Ninety-six pipette tips must go into a rack, and come out of it, as one blue unit handled with gloves. Measured from the ledge it stands on (z = 0, centred), the rack's mouth is 120.1 x 79.6 mm at z = 7.5 and narrows 2° a side downward; the ledge is 1.7 mm wide, both long walls have windows 3 mm wide at x = ±12.7, z = 4 to 6.5, with a finger notch between them from z = 1.5 up, and two partitions at x = ±18 top out at z = -8.2. The tips stand at 9 mm pitch, 12 by 8, in plain 7.9 mm holes with their 8.45 mm shoulders at z = 8 and a 7 mm long guide below, and a row of twelve may be pressed with 360 N; the unit sees steam at 121 °C, and 500,000 a year are wanted.

The unit needs a stiff deck and a catch that fingers can release. Blue PP survives the steam and flexes, and one injection moulding provides both.

The deck is 1.2 mm thick. Under it, sleeves 14.8 mm long merge with their neighbours into a lattice, which resists the row load far better than the plate alone. The sleeves end 0.2 mm above the partitions, which prop them under load. Holes are 7.9 mm at the top with 0.5° of draft, so the core pins release.

A skirt carries the deck on the ledge, with 0.2 mm of play to the walls and a chamfered foot to find its way in. In each long side a 27.6 mm tab is slotted free and springs on two low bars. Its two barbs have a 30° ramp for entry and a steep upper face, and reach 0.55 mm into the windows. Behind each tab, 2 mm of room lets fingers draw the barbs out.

CAD program (CadQuery, mm):

```python
"""Insert. Here z = 0 is the underside of the rack's feet, 78.5 mm below the ledge."""

from math import radians, tan
import cadquery as cq

PITCH, COLUMNS, ROWS = 9, 12, 8  # multichannel grid
PLAY = 0.2  # between mouldings
RIB_DRAFT = 0.5
BASE_WALL = 1.2
DECK_T = 1.2
SKIRT_T = 1.3
BASE_L, BASE_W, BASE_R, RIM_Z, BASE_DRAFT = 122.5, 82, 3, 86, 2
LEDGE_Z = 78.5
WINDOW_X = 12.7
SKIRT_H, SKIRT_LEAD = 8, 0.5  # the chamfer at its foot
DECK_Z = LEDGE_Z + SKIRT_H
SLEEVE_D, SLEEVE_H, SLEEVE_DRAFT, SLEEVE_JOIN = 9.5, 16, 0.9, 3.8  # the width over which neighbours join
HOLE_D = 7.9  # plain, with draft; the tip's own cone leads it in
TAB_L, TAB_GAP, TAB_BEVEL = 27.6, 3, 1.2
TAB_T, TAB_ROOT, TAB_ROOM, TAB_RELIEF = 1.2, 3.2, 2, 0.4  # the bars that it springs on, and the room behind and under it
BARB_L, BARB_OUT, BARB_LAND, BARB_RAMP, BARB_HOLD, BARB_Z = 2, 0.75, 0.4, 30, 60, 84.5


def slope(angle):
    return tan(radians(angle))


def base_half(size, z):
    """Half the base's length or width at height z."""
    return size / 2 - (RIM_Z - z) * slope(BASE_DRAFT)


INSERT_L, INSERT_W = (2 * (base_half(size, BARB_Z) - BASE_WALL - PLAY) for size in (BASE_L, BASE_W))
TAB_BACK = INSERT_W / 2 - TAB_T


def level(z):
    """A horizontal workplane at height z."""
    return cq.Workplane("XY", origin=(0, 0, z))


def rounded(length, width, radius):
    return cq.Sketch().rect(length, width).vertices().fillet(radius)


def cones(top, diameter, height, draft):
    """A cone at each place of the grid, hanging from height top and thinning downward."""
    cone = cq.Solid.makeCone(diameter / 2 - height * slope(draft), diameter / 2, height, cq.Vector(0, 0, -height))
    return level(top).rarray(PITCH, PITCH, COLUMNS, ROWS).eachpoint(lambda loc: cone.moved(loc), True)


def tip_holes():
    """The room in the sleeves."""
    return cones(DECK_Z, HOLE_D, SLEEVE_H, RIB_DRAFT)


def tab_slots():
    """The room behind each tab, which thins toward its foot. The deck's edge stops a pinched tab."""
    back = TAB_BACK - TAB_ROOM
    return (
        cq.Workplane("YZ")
        .polyline([(back, DECK_Z), (back - PLAY / 2, LEDGE_Z), (TAB_BACK + SKIRT_H * slope(BASE_DRAFT), LEDGE_Z), (TAB_BACK, DECK_Z)])
        .close()
        .extrude(TAB_L / 2 + TAB_GAP - PLAY, both=True)
        .mirror("XZ", union=True)
    )


def tab_gaps():
    """Each tab is parted from the skirt at its ends, and springs on the two bars that remain below."""
    a, b, root = TAB_L / 2, TAB_L / 2 + TAB_GAP, LEDGE_Z + TAB_ROOT
    return (
        cq.Workplane("XZ", origin=(0, TAB_BACK - TAB_ROOM, 0))
        .polyline([(a - TAB_BEVEL, DECK_Z), (a, DECK_Z - TAB_BEVEL), (a + PLAY, root), (b - PLAY, root), (b, DECK_Z - TAB_BEVEL), (b + TAB_BEVEL, DECK_Z)])
        .close()
        .extrude(-TAB_ROOM - 2 * SKIRT_T)
        .mirror("YZ", union=True)
        .mirror("XZ", union=True)
    )


under, height = DECK_Z - DECK_T, SLEEVE_H - DECK_T

# drafted both ways from the parting, level with the barbs
outline = rounded(INSERT_L, INSERT_W, BASE_R - BASE_WALL)
upper, lower = (level(BARB_Z).placeSketch(outline).extrude(z - BARB_Z, taper=BASE_DRAFT) for z in (DECK_Z, LEDGE_Z))
body = upper.union(lower)
body = body.faces(">Z").edges().fillet(0.4)
body = body.faces("<Z").edges().chamfer(SKIRT_LEAD)
body = body.cut(
    level(under)
    .placeSketch(rounded(INSERT_L - 2 * SKIRT_T, INSERT_W - 2 * SKIRT_T, 0.5))
    .extrude(LEDGE_Z - under, taper=-RIB_DRAFT)
)

for x in (-WINDOW_X, WINDOW_X):  # two barbs on each tab: a ramp below, a steep holding face above
    y, out = INSERT_W / 2 - PLAY / 2, BARB_OUT + PLAY / 2
    ramp, low = out / slope(BARB_RAMP), BARB_Z - BARB_LAND
    body = body.union(
        cq.Workplane("YZ", origin=(x, 0, 0))
        .polyline([(y, BARB_Z + out / slope(BARB_HOLD)), (y, low - ramp), (y + out, low), (y + out, BARB_Z)])
        .close()
        .extrude(BARB_L / 2, both=True)
        .mirror("XZ", union=True)
    )

body = body.cut(tab_slots()).cut(tab_gaps())
# the tabs stay clear of the ledges
body = body.cut(level(LEDGE_Z).box(TAB_L + 2 * (TAB_GAP + TAB_BEVEL), BASE_W, 2 * TAB_RELIEF))

body = body.union(cones(under, SLEEVE_D, height, SLEEVE_DRAFT))  # sleeves
for count, size in (((COLUMNS, 1), (SLEEVE_JOIN, (ROWS - 1) * PITCH)), ((1, ROWS), ((COLUMNS - 1) * PITCH, SLEEVE_JOIN))):
    # the cusps between them are filled: no knife edges in the tool
    body = body.union(level(under).rarray(PITCH, PITCH, *count).rect(*size).extrude(-height, taper=SLEEVE_DRAFT))

result = body.cut(tip_holes())
```
